Under each cooled reactor a pan must catch leaking solvent, and it also carries the equipment. Origin: middle of the bay, z = 0 on the sheet deck below.

1. Reach under the whole lid, 142 x 200 mm, centred at y = -5. Hold at least 100 mL.
2. A heat sink with a 120 x 104 mm base rests at z = 10. Its fins, 81.5 x 90 mm, hang down through an 86 x 94 mm opening in the deck. M3 screws at (±52, 0) enter from above by 6 mm.
3. An air duct below is held by M3 screws at (±51, ±30), which enter by 6.5 mm.
4. Units stand at z = 10 at (-40, -72), (40, -72) and (58, 72). Each has two M3 screws from below, 20 mm apart along x.
5. An M6 drain fitting with 3.5 mm of thread sits at (-68, 76), and a 20 x 12 mm leak sensor at (-45, 82).
6. Room: x = ±100, y = -130 to 105.

No liquid may pass a screw or an opening. Quantity: 50 a year.

Folded sheet could make a pan, but every screw through its floor would need a seal. Milled from 6061-T6 plate, the tray can keep each hole on an island as high as its 10 mm rim. Liquid then reaches the drain first. Anodising of 15 µm protects it from splashes.

The tray is 166 x 200 mm, with a 3 mm rim and a 3.5 mm floor, which matches the drain's thread. The free floor is about 18,800 mm², so at 6.5 mm depth it holds 122 mL.

The main island is a frame of 116 x 100 mm round the 86 x 94 mm opening for the fins. The sink's base overhangs it by 2 mm all round, so most drips fall into the pan and not into the opening. Through dry joints, though, solvent would still creep into the opening, and down the four duct screws and the six unit screws, whose holes run right through the 10 mm. The sink is therefore bedded in solvent-proof sealant over the whole top of the frame, which also shuts the duct holes, and each unit over the whole top of its island. Where a place has no unit, its two screws get nuts set in the same sealant. Solvent can also follow the two sink screws down through the sink's base, and through holes would let it out below. These two are blind, threaded 6.5 mm and drilled 8 mm deep from above, which leaves 2 mm of metal under them. The frame is 15 mm wide at its sides, where all six sink and duct threads lie. At front and back it is only 3 mm. Three round-ended islands, 28 x 8 mm, carry the units. All pockets are cut from above in one set-up.

The part in CadQuery (millimetres):

```python
"""Cooled tray."""

import cadquery as cq

CLEAR = {2.5: 2.9, 3: 3.4, 4: 4.5, 5: 5.5, 12: 12.5, 16: 16.5, 20: 20.5}
LID_Y = -5
DECK_UNITS = [(-40, -72), (40, -72), (58, 72)]  # places for in-line units
TRAY = (166, 200, 10)
TRAY_FLOOR = 3.5
TRAY_RIM = 3
DRAIN_AT = (-68, 76)
DUCT_SCREWS = (51, 30)
UNIT_SCREW_X = 10
SINK_W = 120
SINK_L = 104
SINK_SCREW_X = 52
FIN_WAY = (86, 94)
BOTH = (-1, 1)


def corners(x, y):
    return [(i * x, j * y) for i in BOTH for j in BOTH]


def pad(w, d, z0, z1, r, y=0):
    """A pad or pocket, with upright corners of radius r."""
    return (
        cq.Workplane("XY", origin=(0, y, z0))
        .box(w, d, z1 - z0, centered=(True, True, False))
        .edges("|Z")
        .fillet(r)
    )


UNIT_HOLES = [(x + s * UNIT_SCREW_X, y) for x, y in DECK_UNITS for s in BOTH]


def tray():
    """A pan under the whole lid and all fluid joints of its bay; the drain lies in the floor, and every screw and other opening on an island as high as the rim."""
    w, d, h = TRAY
    drain = cq.Workplane("XY").center(*DRAIN_AT).circle(6 / 2).extrude(TRAY_FLOOR)
    return (
        pad(w, d, 0, h, 8, LID_Y)
        .cut(pad(w - 2 * TRAY_RIM, d - 2 * TRAY_RIM, TRAY_FLOOR, h, 5, LID_Y))
        .cut(drain)
    )


def make_cooled_tray():
    h = TRAY[2]
    unit_islands = (
        cq.Workplane("XY")
        .pushPoints(DECK_UNITS)
        .slot2D(2 * UNIT_SCREW_X + 8, 8)
        .extrude(h)
    )
    sink_screws = [(s * SINK_SCREW_X, 0) for s in BOTH]
    return (
        tray()
        .union(pad(SINK_W - 4, SINK_L - 4, 0, h, 4))  # the sink's base overhangs this island all round
        .cut(pad(*FIN_WAY, 0, h, 4.5))
        .union(unit_islands)
        .faces(">Z")
        .workplane(origin=(0, 0, h))
        .pushPoints(UNIT_HOLES)
        .hole(CLEAR[3])
        .pushPoints(corners(*DUCT_SCREWS))
        .hole(3)  # the sink's sealant shuts these
        .pushPoints(sink_screws)
        .hole(3, 6.5)  # blind threads, as solvent can follow these screws down through the sink
        .pushPoints(sink_screws)
        .hole(2.5, 8)  # their core holes
    )


result = make_cooled_tray()
```
